- Identification plate on the side of a gas flowmeter's head; it also closes a hollow in the casting behind it.
- Casting: a flat pad of 42 x 30 mm with 3 mm corners. From the pad's centre, the hollow reaches 18 mm to either side along the length and 12 mm along the height. Its four corners, 4 x 4 mm each, stay solid to carry the screws.
- Four M3 threads, 8 mm deep, lie at ±17 mm along the length and ±11 mm along the height. Screw heads are 5.6 mm across.
- A fitter steadying himself may press a palm on it with 350 N.
- It stands outdoors for years at -20 to 45 °C, in rain, and is touched by bare hands.
- Quantity: 2,000 a year.

A flat plate is enough here, laser cut from 1 mm sheet. Outline and holes come from one cutting program, with no tool to pay for at 2,000 a year. In 304 it needs no paint against rain.

The thickness follows from the palm. If all 350 N fell on the hollow, taken as a full 36 x 24 mm without its solid corners, that is 0.41 MPa, and the plate would see 0.49 x 0.41 x (24 / 1)² = about 115 MPa. That is well below 304's yield of 210 MPa. Half the thickness would mean four times the stress, and a lasting dent.

The outline matches the pad, 42 x 30 mm with 3 mm corners, so no edge overhangs to catch a sleeve. Four 3.4 mm holes give the M3 screws 0.2 mm all round. Their heads stay 1.2 mm inside the plate's edges. Tumbling takes the sharpness off the cut edges.

The model, in CadQuery:

```python
"""Nameplate."""

import cadquery as cq

PAD_L = 42
PAD_H = 30
PAD_RIM = 3
PLATE_T = 1
PLATE_SCREWS = (34, 22)
M3_HOLE = 3.4

result = (
    cq.Workplane("XY")
    .box(PAD_L, PAD_H, PLATE_T, centered=(True, True, False))
    .edges("|Z")
    .fillet(PAD_RIM)
    .faces(">Z")
    .workplane(origin=(0, 0, PLATE_T))
    .rarray(PLATE_SCREWS[0], PLATE_SCREWS[1], 2, 2)
    .hole(M3_HOLE)
)
```
